A controller counts a spindle's angle from one reference mark, read by an inductive sensor. This piece carries the mark and turns with the spindle.

- Shaft: 39.97 mm diameter, with a keyway 12 mm wide whose floor lies 15 mm from the axis. This diameter ends 2 mm below the pulley's lower face.
- A 52 mm shaft nut clamps this piece up against the pulley's 70 mm hub.
- Sensor: M12, 4 mm range, parallel to the shaft at 58 mm radius. Its face is 5 mm below the pulley's lower face. At that radius the pulley is hollow and out of range.
- The signal must change exactly as the keyway's centreline passes the sensor's axis, always met in the same direction.
- It must not shift round the shaft.
- Up to 8 rpm; 12 a year.

An inductive sensor sees steel best, and everything here is a flat outline, so I laser the piece from 3 mm S235. That thickness leaves 2 mm to the sensor, half its range. It is also 1 mm more than the shaft's remaining seat, so the nut bears on the disc and not on the shaft's end.

A tongue in the bore drops into the keyway and settles the angle. It is 11.9 mm wide and stops 0.5 mm short of the keyway's floor, so only its sides locate.

The mark is a notch, open at the rim of the 150 mm disc. One edge runs along the keyway's centreline and does the switching. The notch is 24 mm wide, twice the sensor's face, and starts at 46 mm radius, 6 mm inside the face, so the sensor loses the steel completely.

The keyway is symmetrical, so no tongue can keep the disc from going on upside down. The notch then lies on the other side of the keyway's centreline, the signal changes the opposite way there, and the change that the controller waits for comes from the notch's far edge, 24° off. So the lower face says NUT SIDE, in 5 mm letters near the rim, where they can still be read once it is fitted. They lie outside the sensor's track, which ends at 64 mm radius. The laser engraves them 0.2 mm deep before it cuts the outline, so the disc is cut with this face up.

The part in build123d (millimetres):

```python
"""Home disc, drawn as fitted: its lower face, on the nut, is z = 0, and the pulley's lower face is z = 3."""

from build123d import *

SHAFT_D = 40
KEY_W = 12
KEYWAY_DEPTH = 5
DISC_D = 150
DISC_T = 3
SENSOR_R = 58
NOTCH_W = 24
MARK_SIZE, MARK_DEPTH = 7, 0.2  # this font size gives capitals 5 high


def span(x0, x1, y0, y1, mode=Mode.ADD):
    """A rectangle of a sketch, by its sides."""
    with Locations(((x0 + x1) / 2, (y0 + y1) / 2)):
        Rectangle(abs(x1 - x0), abs(y1 - y0), mode=mode)


with BuildPart() as part:
    with BuildSketch():
        Circle(DISC_D / 2)
        Circle(SHAFT_D / 2 + 0.15, mode=Mode.SUBTRACT)
        span(SHAFT_D / 2 - KEYWAY_DEPTH + 0.5, SHAFT_D, 0.05 - KEY_W / 2, KEY_W / 2 - 0.05)  # the tongue for the keyway
        span(SENSOR_R - NOTCH_W / 2, DISC_D, 0, NOTCH_W, Mode.SUBTRACT)  # the notch; its edge at y = 0 lies on the keyway's centreline and does the switching
    extrude(amount=DISC_T)
    with BuildSketch(Plane((0, 0, 0), x_dir=(1, 0, 0), z_dir=(0, 0, -1))):  # the lower face, read from below
        with Locations((0, DISC_D / 2 - 6.5)):
            Text("NUT SIDE", font_size=MARK_SIZE)
    extrude(amount=-MARK_DEPTH, mode=Mode.SUBTRACT)

result = part.part
```
